The bottom hem of a robot's fabric jacket needs something stiff and round to be glued to, so that it can ride on a turning plastic ring. Design that piece.

Heights are from the plastic ring's inner ledge. The ring's wall is 984.8 mm across up to 19.5 mm, and 989 above that to make room for the cloth, which is 2 mm thick. The glue needs a band at least 12 mm high. Twelve countersunk M5 x 25 screws come in radially from outside, 11.5 mm up, every 30° from 10°. Their heads sit flush at a radius of 510 mm.

A fixed steel ring, 968 mm across, stands inside up to 3.5 mm and must not be touched. The plastic ring can shift 1.5 mm to any side as it turns. Stay below 40 mm. The jacket drags the ring round through your part. Wet, hosed daily. We build 20 a year.

This is a plain band, so flat bar of 304 is rolled to a circle, its ends are butt-welded and ground flush, and it is then drilled and tapped in a jig. Cutting a ring of this height from plate would waste nearly all of the plate.

The outside is 984 mm, which drops into the 984.8 mm wall with 0.4 mm all round. The bar is 6 mm thick. That gives each M5 screw seven pitches of thread, so nothing loose is needed behind it, and the 972 mm inside clears the fixed ring by 2 mm when all is central. The plastic ring's shift leaves 0.5 mm of that. A hoop lying 0.4 mm to one side in its wall would leave only 0.1 mm, so tighten the screws crosswise, a little at a time, until the plastic wall is drawn on to the hoop at all twelve.

It is 32 mm high and stands 0.5 mm above the ledge. The lower part takes the screws, and the top 13 mm takes the glued hem. The screws therefore never pierce the cloth, and the jacket's drag goes through twelve threads.

CAD program (CadQuery, mm):

```python
"""Hoop. The jacket's hem is glued round it. z = 0 is the floor under the robot; the plastic ring's ledge is at z = 307.5."""

import cadquery as cq

RING_LIP_TOP = 308
HOOP_R = 492
HOOP_T = 6
HOOP_TOP = 340
RING_SCREW_Z = 319
RING_SCREW_ANGLES = range(10, 360, 30)

result = (
    cq.Workplane("XY", origin=(0, 0, RING_LIP_TOP))
    .circle(HOOP_R)
    .circle(HOOP_R - HOOP_T)
    .extrude(HOOP_TOP - RING_LIP_TOP)
)

screw_hole = (
    cq.Workplane("YZ", origin=(HOOP_R - HOOP_T - 1, 0, RING_SCREW_Z))
    .circle(5 / 2)
    .extrude(HOOP_T + 2)
)
for angle in RING_SCREW_ANGLES:
    result = result.cut(screw_hole.rotate((0, 0, 0), (0, 0, 1), angle))
```
